If the pump of a vacuum lifter stops, a stored vacuum keeps the panel held. This is the body of one such reserve, and it also carries half of a 29 kg control unit. Positions are from its middle.
- Volume at least 3.5 litres, at up to -0.72 bar.
- It lies along a 60 mm wide beam, between the legs of stirrups 62 mm apart inside. These are at 640 mm on each side and 50 mm wide, and must hold it over their full width.
- Sling lugs stand on the beam from 1,258 mm outward.
- Both ends are closed by welded 6 mm plates. Each has a threaded G1/4 drain hole 19 mm below the tube's centre line, which is plugged in use.
- Two welded ports with 18 mm spigots sit at 585 mm on one side of the middle: one in the inward face, and one on top, 12 mm outward of the centre line.
- Damp air inside, weather outside.
- 80 a year.

Tank and frame member can be the same piece, so I saw it from square tube. A 60 mm side sits flat on the beam and has 1 mm of play in the stirrups on each side.

The stirrups end at 665 mm. A tube of 1,318 mm with its two 6 mm end plates is 1,330 mm long, and fills them exactly. The volume is about 56 x 56 x 1,318 mm = 4.1 litres.

A 2 mm wall is enough. Under 0.072 N/mm² the flat side bends with 0.072 x 56²/12 = 19 N mm per mm, or about 28 MPa. S235 suits that and welds easily.

The only cuts are two 18.25 mm holes for the ports' spigots. Everything else is welded on the outside, so that no fixing screw opens the vacuum. Hot-dip zinc after welding coats the inside too, where condensed water would otherwise rust it. The drain holes in both end plates stay open for the dip, so that air and zinc can pass through.

CAD program (build123d, mm):

```python
"""Reserve tube. Vacuum reserve of one circuit, 4.1 litres."""

import math
from build123d import *

DRILL_POINT = 118
TANK = 60
TANK_L = 1318
TANK_WALL = 2
BOSS_Y = 585
PLUG_OUT = 12
BOSS_SPIGOT = 18
X = Vector(1, 0, 0)
Z = Vector(0, 0, 1)


def half_section(*points):
    """An outline of (radius, z) to revolve about Z."""
    with BuildSketch(Plane.XZ) as section:
        Polygon(*points, align=None)
    return section.sketch


def tube_section(side, wall):
    """Cold-formed square tube to EN 10219, lying along Y."""
    with BuildSketch(Plane.XZ) as section:
        RectangleRounded(side, side, 2 * wall)
        RectangleRounded(side - 2 * wall, side - 2 * wall, wall, mode=Mode.SUBTRACT)
    return section.sketch


def hole(at, along, d, depth, ream=None, sink=None, flat=False):
    """A drilled hole; depth is that of its full diameter, and a flat one is counterbored."""
    return {"at": Vector(at), "along": along, "d": d, "depth": depth, "ream": ream, "sink": sink, "flat": flat, "thread": None}


def point_length(d):
    return d / 2 / math.tan(math.radians(DRILL_POINT / 2))


def drill(holes):
    for h in holes:
        r = (h["ream"] or h["d"]) / 2
        side = [(h["sink"] / 2, 0), (r, h["sink"] / 2 - r)] if h["sink"] else [(r, 0)]
        if h["thread"]:
            side = [(h["thread"][0] / 2, 0), (h["thread"][0] / 2, h["thread_depth"]), (r, h["thread_depth"])]
        outline = half_section((0, 0), *side, (r, h["depth"]), (0, h["depth"] + (0 if h["flat"] else point_length(h["d"]))))
        place = Plane(origin=h["at"], z_dir=h["along"])
        revolve(place * outline, Axis(h["at"], h["along"]), mode=Mode.SUBTRACT)


TANK_HOLES = [hole((TANK / 2, BOSS_Y, 0), -X, BOSS_SPIGOT + 0.25, TANK_WALL + 2), hole((-PLUG_OUT, BOSS_Y, TANK / 2), -Z, BOSS_SPIGOT + 0.25, TANK_WALL + 2)]

with BuildPart() as tube:
    extrude(tube_section(TANK, TANK_WALL), TANK_L / 2, both=True)
    drill(TANK_HOLES)

result = tube.part
```
